Please design the supply winding of a 150 VA isolating transformer. It takes 380, 400 or 415 V at 50/60 Hz, chosen at its taps, and the core gives 0.437 V a turn. The highest current is 0.44 A, at 380 V, and it flows continuously. Keep the current density to 3.5 A/mm² so that the coil stays under 120 °C.

It goes straight onto a former of 35.3 x 49.3 mm with 1.5 mm corners. The flanges are 44.3 mm apart, and a 2.8 mm tape margin lies against each. The insulation and output windings that follow leave you 6.8 mm of build at the sides and 6.05 mm in front and behind.

All four leads leave at the top edge, in front, for terminals 3.75 and 11.25 mm either side of the centre. One winding goes into each of 20,000 transformers a year.

Turns come first: 415/0.437 = 950, with taps at 870 for 380 V and 916 for 400 V. Copper wire of 0.40 mm has 0.126 mm², so 0.44 A gives 3.5 A/mm².

Between the margins there are 38.7 mm. The wire is 0.439 mm over its enamel, so 87 turns take 38.2 mm and 950 turns need eleven layers. With 0.025 mm film between layers that is 11 x 0.439 + 10 x 0.025 = 5.1 mm, and I allow 5.3 mm.

Wire of 0.45 mm, about 0.49 mm over its enamel, would need thirteen layers. That is 6.4 mm of wire alone, too much for the front.

The winding starts at the top edge. Ten full layers are exactly 870 turns, so the 380 V tap comes out at the top too. The 400 V tap and the end fall in the last layer and are taped up over it. That adds 0.7 mm, in front only, for 6.0 mm there.

The model, in FreeCAD:

```python
"""Primary winding."""

import FreeCAD as App
import Part
from FreeCAD import Vector

CORE_W, STACK = 96, 46
LEG = CORE_W / 6
TONGUE = 2 * LEG
BOBBIN_L, BORE_PLAY, TUBE_WALL, TUBE_R = 47.5, 0.5, 1.4, 1.5
BORE_W, BORE_D = TONGUE + BORE_PLAY, STACK + BORE_PLAY
TUBE_W, TUBE_D = BORE_W + 2 * TUBE_WALL, BORE_D + 2 * TUBE_WALL
FLANGE_T = 1.6
PRIMARY = (0, 5.3)
TAP_ROOM = 0.7  # at the front, where two taped leads cross the primary's last layer
BOW = 1.1
COIL_H = BOBBIN_L - 2 * FLANGE_T
PRIMARY_MARGIN = 2.8


def rounded_block(build, height):
    bulge = TAP_ROOM if build else 0
    width, depth = TUBE_W + 2 * build, TUBE_D + 2 * build + bulge
    block = Part.makeBox(width, depth, height, Vector(-width / 2, -(depth + bulge) / 2, -height / 2))
    corners = [e for e in block.Edges if e.BoundBox.ZLength > height / 2]
    return block.makeFillet(TUBE_R + BOW * build, corners)


def coil_layer(inside, outside, height):
    return rounded_block(outside, height).cut(rounded_block(inside, height))


result = coil_layer(*PRIMARY, COIL_H - 2 * PRIMARY_MARGIN)
Part.show(result)
```
